An air muscle on the thigh of an exoskeleton needs a foot that also joins the thigh lever to the knee hinge. Take the centre of the muscle's lower shoulder as datum. Its M10 × 1.25 stud points down, 17 mm long. The lever, 16 mm wide and 6 mm thick, has its outer face 25 mm inward and its lower end 52 mm below, with M5 threads 32 and 44 mm below and a 4 mm dowel 8 mm below; the hinge plate's groove, 16.1 mm wide with 3.2 mm corners, has its floor 10.5 mm inward, its closed end 89.6 mm below and M4 threads 70 and 83 mm below. The muscle can pull with 1,500 N and the knee passes on 20 N m fore and aft, with an 11 N m twist about the leg's length; ten are needed a year, for dry indoor use.

Three neighbours lie at three depths, so the part becomes a stepped bar, milled from 7075-T6 and 16 mm wide like the lever. That leaves 3 mm of metal on each side of the M10 thread, which is 19.5 mm deep to take the whole stud.

The muscle pulls 25 mm outside the lever's face. This 37.5 N m presses the anchor's top against the lever and loads the screws lower down; the farther one sees about 560 N, easy for an M5. Their heads sit deep in 9.5 mm bores, so ordinary 20 mm screws reach the lever's threads. The dowel fixes the anchor's place on the lever but not its angle: the screws' 5.5 mm holes let it turn about the dowel by 0.4° either way. So a straightedge is held along both parts' flanks while the screws are tightened.

Toward the knee the outer face steps down, and a tail 6.5 mm thick enters the hinge's groove. Its 3.5 mm corners clear the groove's 3.2 mm ones. At 20 N m it bends to less than 90 MPa, even with the full width of the countersinks taken out; the twist adds about 63 MPa of shear in the full section.

The part in CadQuery (millimetres):

```python
"""Muscle anchor: y up the leg, z outward. The centre of the muscle's lower shoulder is at (0, 110, 0)."""

import math
import cadquery as cq

CLEAR = {2: 2.4, 2.5: 2.9, 3: 3.4, 4: 4.5, 5: 5.5}
SUNK_HEAD = 2.24  # ISO 10642, times the thread
STUD_D = 10
STUD_CORE = 8.8
LEAD_IN = 0.3
BAR_W = 16
BAR_END_R = 3.5
THIGH_FACE, THIGH_ENDS = -25, (58, 374)
ANCHOR_ENDS = (20.5, 110)
ANCHOR_STEPS = [(84, 110, 8), (72, 84, 1), (20.5, 72, -4)]
ANCHOR_SEAT = -10.5  # the tail's inner face
ANCHOR_SCREWS, ANCHOR_BORE, ANCHOR_BORE_Z = (66, 78), 9.5, -10.5
ANCHOR_HINGE_SCREWS = (27, 40)
ANCHOR_TAP, ANCHOR_DRILL = 19.5, 22
DOWEL_UP = 102
DOWEL_D = 4
DOWEL_REAM = 8
DOWEL_DRILL = 10
DOWEL_PRESS = 3.97


def blind(plane, d, depth, core, drilled):
    """A tapped or reamed hole, with the drill's further depth and point."""
    point = core / 2 / math.tan(math.radians(118 / 2))
    return (
        cq.Workplane(plane)
        .polyline([
            (0, 0),
            (d / 2, 0),
            (d / 2, depth),
            (core / 2, depth),
            (core / 2, drilled),
            (0, drilled + point),
        ])
        .close()
        .revolve(360, (0, 0, 0), (0, 1, 0))
    )


top, tail = ANCHOR_STEPS[0][2], ANCHOR_STEPS[-1][2]

profile = [
    (ANCHOR_ENDS[0], ANCHOR_SEAT),
    (THIGH_ENDS[0], ANCHOR_SEAT),
    (THIGH_ENDS[0], THIGH_FACE),
    (ANCHOR_ENDS[1], THIGH_FACE),
]
for low, high, face in ANCHOR_STEPS:
    profile += [(high, face), (low, face)]

anchor = (
    cq.Workplane("YZ")
    .polyline(profile)
    .close()
    .extrude(BAR_W / 2, both=True)
    .edges("|Z and <Y")
    .fillet(BAR_END_R)
)

anchor = (
    anchor.copyWorkplane(cq.Workplane("XY", origin=(0, 0, top)))
    .pushPoints([(0, up) for up in ANCHOR_SCREWS])
    .cboreHole(CLEAR[5], ANCHOR_BORE, top - ANCHOR_BORE_Z)
)
anchor = (
    anchor.copyWorkplane(cq.Workplane("XY", origin=(0, 0, tail)))
    .pushPoints([(0, up) for up in ANCHOR_HINGE_SCREWS])
    .cskHole(CLEAR[4], SUNK_HEAD * 4, 90)
)

# M10 x 1.25 for the muscle
stud_plane = cq.Plane(origin=(0, ANCHOR_ENDS[1], 0), xDir=(1, 0, 0), normal=(0, 0, -1))
anchor = anchor.cut(blind(stud_plane, STUD_D, ANCHOR_TAP, STUD_CORE, ANCHOR_DRILL))

dowel_at = (0, DOWEL_UP, THIGH_FACE)
dowel_plane = cq.Plane(origin=dowel_at, xDir=(1, 0, 0), normal=(0, -1, 0))
anchor = anchor.cut(blind(dowel_plane, DOWEL_PRESS, DOWEL_REAM, DOWEL_D - 0.2, DOWEL_DRILL))
lead_r = DOWEL_D / 2 + LEAD_IN
lead_in = cq.Solid.makeCone(lead_r, 0, lead_r, cq.Vector(*dowel_at), cq.Vector(0, 0, 1))
anchor = anchor.cut(cq.Workplane(obj=lead_in))

result = anchor
```
